- Needed: 2,000 a year, for the cargo cabin of an indoor robot; low mass matters.
- It carries the cabin, about 16 kg, and 10 kg of goods, and is lowered on to the base as the bottom of the finished cabin.
- Datum: robot's centre; x left, y rear; underside 360 mm above the ground.
- Base: M6 feet at (±95, −75) and (±120, 78); two locating pins with 8 mm noses at (±90, 60).
- Cabin frame: four uprights with M6 ends at (±148, −10) and (±148, 130).
- Door shaft: turns in a flanged bush 10 mm outside, its sleeve 4.5 deep, at (−153, −120), with up to about 140 N sideways.
- Shells: round inside, radius 221 mm. M4 lugs from below at (±188, −58), (±135, 155) and (±30, −210), each thickening 8 mm outward of its screw.
- Cable connector 26 × 16 mm at (−62, 155), with an M3 screw 20 mm to the left and right of its middle.
- Brackets on top: M4 screws at (±110, −10) for the bearer under the cargo liner, and at (±23, 174) for the stop switch.
- A stop cover begins at y 196 and moves 4 mm inward when pressed.

The plate has to guide a shaft, hold threads and stay light. Aluminium 5052 at 6 mm does all three: it seats the full 4.5 mm of the bush's sleeve, gives M6 six turns, and weighs about a third of the same plate in steel. It is laser cut, tapped and reamed for the bush.

The disc has a radius of 219 mm, 2 mm inside the shells. Its sides, front corners and rear corners are cut back to 8 mm beyond the lug screws, where the lugs grow thicker. That leaves a tongue 76 mm wide at the front for the two sill screws. The rear is cut straight at y 191, which leaves the pressed stop cover 1 mm.

The pin holes are 8.4 mm, enough play to lower a whole cabin on to both noses. Two 80 mm windows take out weight between the fixings.

The part in OpenSCAD (millimetres):

```openscad
// Cabin floor.

$fn = 96;

FAR = 400;  // beyond the robot's side
LUG_W = 20;
LUG_T = 3;
LUG_SEAT = 8;
DECK_T = 3;
CLEAR_M6 = 6.6;  // clearance hole, ISO 273 medium
LIDAR_DECK_Z = 309;
DECK_GAP = 30;
LIDAR_DECK_TOP = LIDAR_DECK_Z + DECK_T;
TOP_DECK_Z = LIDAR_DECK_TOP + DECK_GAP;
TOP_DECK_TOP = TOP_DECK_Z + DECK_T;
DECK_WINDOWS = [[0, -70], [0, 30], [40, 130]];
DECK_WINDOW_D = 80;
PIVOT_BUSH = [8, 10, 5.5, 15];
CABIN_T = 6;  // the floor's thickness
FOOT_H = 15;
FEET_AT = [[95, -75], [120, 78]];
PIN_AT = [90, 60];
PIN_NOSE_D = 8;
TRUNK_AT = [-62, 155];  // the connector between base and cabin
TRUNK_PLUG = [26, 16];
TRUNK_EARS = 20;
FLOOR_Z = TOP_DECK_TOP + FOOT_H;
FLOOR_R = 219;
FLOOR_BACK = 191;
FLOOR_LUGS = [[188, -58], [135, 155]];  // the shells' side and rear lugs
UPRIGHT_X = 148;
UPRIGHT_Y = [-10, 130];
SILL_LUG = [30, -210];  // holds each shell's strip under the door
BEARER_X = 95;
BEARER_Y = [-30, 10];
STOP_SCREWS = [[-23, 174], [23, 174]];
CRANK_AT = [-153, -120];

function pair(x, y) = [[-x, y], [x, y]];

function both_sides(points) = [for (p = points) each pair(p[0], p[1])];

function ears(at, reach) = [at - [reach, 0], at + [reach, 0]];

UPRIGHTS = [for (y = UPRIGHT_Y) each pair(UPRIGHT_X, y)];
CABIN_FEET = both_sides(FEET_AT);
BEARER_SCREWS = pair(BEARER_X + 15, (BEARER_Y[0] + BEARER_Y[1]) / 2);

module holes(d, points) {
    for (at = points)
        translate(at) circle(d = d);
}

module rounded_rectangle(size, r) {
    offset(r = r) square([size[0] - 2 * r, size[1] - 2 * r], center = true);
}

module trunk_cut_out() {
    translate(TRUNK_AT)
        rounded_rectangle([TRUNK_PLUG[0] + 1, TRUNK_PLUG[1] + 1], 2);
    holes(3, ears(TRUNK_AT, TRUNK_EARS));  // tapped M3
}

module outline() {
    difference() {
        intersection() {
            circle(FLOOR_R, $fn = 360);
            square([2 * (FLOOR_LUGS[0][0] + LUG_SEAT), 2 * FAR], center = true);
        }
        translate([-FAR / 2, FLOOR_BACK]) square(FAR);
        for (at = pair(SILL_LUG[0] + LUG_SEAT + FAR / 2, SILL_LUG[1]))
            translate(at) rounded_rectangle([FAR, 2 * LUG_W], 3);
        for (at = pair(FLOOR_LUGS[1][0] + LUG_SEAT + FAR / 2,
                       FLOOR_LUGS[1][1] - LUG_W / 2 - LUG_T + FAR / 2))
            translate(at) rounded_rectangle([FAR, FAR], 3);
    }
}

translate([0, 0, FLOOR_Z])
    linear_extrude(height = CABIN_T)
        difference() {
            outline();
            holes(DECK_WINDOW_D, [DECK_WINDOWS[1], DECK_WINDOWS[2]]);
            holes(CLEAR_M6, UPRIGHTS);
            holes(PIN_NOSE_D + 0.4, pair(PIN_AT[0], PIN_AT[1]));
            holes(PIVOT_BUSH[1], [CRANK_AT]);  // reamed for the bush
            holes(6, CABIN_FEET);  // tapped M6
            holes(4, concat(both_sides(concat(FLOOR_LUGS, [SILL_LUG])),
                            BEARER_SCREWS, STOP_SCREWS));  // tapped M4
            trunk_cut_out();
        }
```
